Needed: the core sheet for an eight-pole servo rotor, 112 to a pack 56 mm long, or 1,120,000 a year.

The pack slides onto a 27.94 mm shaft seat and is bonded there. The seat has a keyway 5 mm wide, whose floor lies 11.5 mm from the axis. Magnets are bonded round the outside in two rows, each half the pack's length, with eight magnets to a row. A magnet has a flat back 18 mm wide, is 4 mm thick in the middle, and its crown must lie 27.8 mm from the axis. To cancel cogging, one row is turned 7.5° from the other, while the shaft's keyway is straight. I'd like to pay for one die only. The rotor turns at up to 5,000 rpm and passes 14.3 N m at peak.

One die has to serve two rows at different angles. I set the key 3.75° off the middle of a pole. Half the sheets go on one way up and half turned over, which puts the rows 7.5° apart on a straight keyway.

The outline has eight flats 23.8 mm from the axis, so a 4 mm magnet crowns at 27.8 mm. Ridges 0.7 mm high stand 18.5 mm apart at each flat and guide the 18 mm magnet while its adhesive cures.

The bore is 28 mm, 0.06 mm over the shaft, which lets a long pack slide on and leaves a film for the retaining compound. The tab is 4.94 mm wide and ends 0.3 mm above the keyway's floor, so only its flanks bear. The material is 0.5 mm M400-50A strip with bonding varnish, stamped.

CAD program (CadQuery, mm):

```python
"""Rotor lamination."""

import math
import cadquery as cq

LEAD_IN = 0.5
PUNCH_R = 0.25
SHEET = 0.5
POLES, STAGGER, CORE_SEAT_D, CORE_FLAT_R, POCKET_W, POCKET_H = 8, 7.5, 28, 23.8, 18.5, 0.7
CORE_KEY_W, CORE_KEY_DEEP, CORE_PLAY = 5, 2.5, 0.06


def polar(r, angle):
    return r * math.cos(math.radians(angle)), r * math.sin(math.radians(angle))


def turned(point, angle):
    """The point turned about the motor axis."""
    c, s = polar(1, angle)
    return point[0] * c - point[1] * s, point[0] * s + point[1] * c


def round_about(half, count, start=0):
    """A closed outline from half of one repeat, given on the +y side of the x axis."""
    repeat = [(x, -y) for x, y in reversed(half)] + half
    return [turned(point, start + k * 360 / count) for k in range(count) for point in repeat]


ROTOR_OUTLINE = round_about([(CORE_FLAT_R, POCKET_W / 2), (CORE_FLAT_R + POCKET_H, POCKET_W / 2), (CORE_FLAT_R + POCKET_H, POCKET_W / 2 + POCKET_H)], POLES, STAGGER / 2)


def keyed_bore():
    """The hole of the rotor's sheets, with the tab that lies in the shaft's keyway."""
    tab = (
        cq.Workplane("XY")
        .center(CORE_SEAT_D / 2, 0)
        .rect(2 * CORE_KEY_DEEP - 0.6, CORE_KEY_W - CORE_PLAY)
        .extrude(SHEET)
        .edges("|Z")
        .fillet(LEAD_IN)
    )
    return cq.Workplane("XY").circle(CORE_SEAT_D / 2).extrude(SHEET).cut(tab)


lamination = (
    cq.Workplane("XY")
    .polyline(ROTOR_OUTLINE)
    .close()
    .extrude(SHEET)
    .edges("|Z")
    .fillet(PUNCH_R)
    .cut(keyed_bore())
)

result = lamination
```
